- A soft end for a drone's skid tube; the aircraft stands on four of them.
- The skid is a carbon tube, 16 mm outside and 14 inside. Datum: its cut end and its axis.
- Midway along the skid, a metal fitting reaches 10.2 mm below the axis. It must stay off flat ground.
- Each end carries about 40 N in a level landing at three times the weight, and must slide over grass without digging in.
- It goes on by hand and stays on in flight without extra pieces.
- Sun, dust, damp grass. 1,200 a year.

The buffer is a closed rubber sleeve, 25 mm outside. Its 12.5 mm radius holds the metal fitting 2.3 mm off the ground; how much of that a 40 N landing uses up is to be tested.

Its 15.4 mm bore stretches by about 4 % over the 16 mm tube and grips it along 35 mm, so nothing else is needed to hold it. A 3 mm end wall covers the tube's cut edge. The outer end has an 8 mm radius to ride over grass, which still leaves 2 mm of rubber at the tube's corner. The open end is bevelled by 3 mm. Two shallow grooves ring the outside.

EPDM stands sun and weather. At 1,200 a year a simple compression mould is worth having. It parts along the axis, so the grooves come free, and a core draws out of the open end.

The model, in build123d:

```python
"""Buffer. From its closed end, along -z."""

from build123d import *

BUFFER_D = 25
BUFFER_L, BUFFER_END, BUFFER_BORE, BUFFER_NOSE, BUFFER_BEVEL, BUFFER_GROOVES, BUFFER_GROOVE = 38, 3, 15.4, 8, 3, [13, 24], (2, 1.2)
DOWN = (Align.CENTER, Align.CENTER, Align.MAX)


def outline(points, radius=0):
    with BuildSketch() as sketch:
        with BuildLine():
            clockwise = sum(a[0] * b[1] - b[0] * a[1] for a, b in zip(points, [*points[1:], points[0]])) < 0
            Polyline(*(points[::-1] if clockwise else points), close=True)
        make_face()
        if radius:
            fillet(sketch.vertices(), radius)
    return sketch.sketch


def section(points):
    """The half section (r, z) of a round piece."""
    return Plane.XZ * outline(points)


r = BUFFER_D / 2
with BuildPart() as buffer:
    Cylinder(r, BUFFER_L, align=DOWN)
    fillet(buffer.edges().group_by(Axis.Z)[-1], BUFFER_NOSE)
    chamfer(buffer.edges().group_by(Axis.Z)[0], BUFFER_BEVEL)
    for z in BUFFER_GROOVES:
        width, depth = BUFFER_GROOVE
        revolve(section([(r, -z + width / 2), (r - depth, -z + width / 4), (r - depth, -z - width / 4), (r, -z - width / 2)]), mode=Mode.SUBTRACT)
    with Locations((0, 0, -BUFFER_END)):
        Cylinder(BUFFER_BORE / 2, BUFFER_L, align=DOWN, mode=Mode.SUBTRACT)

result = buffer.part
```
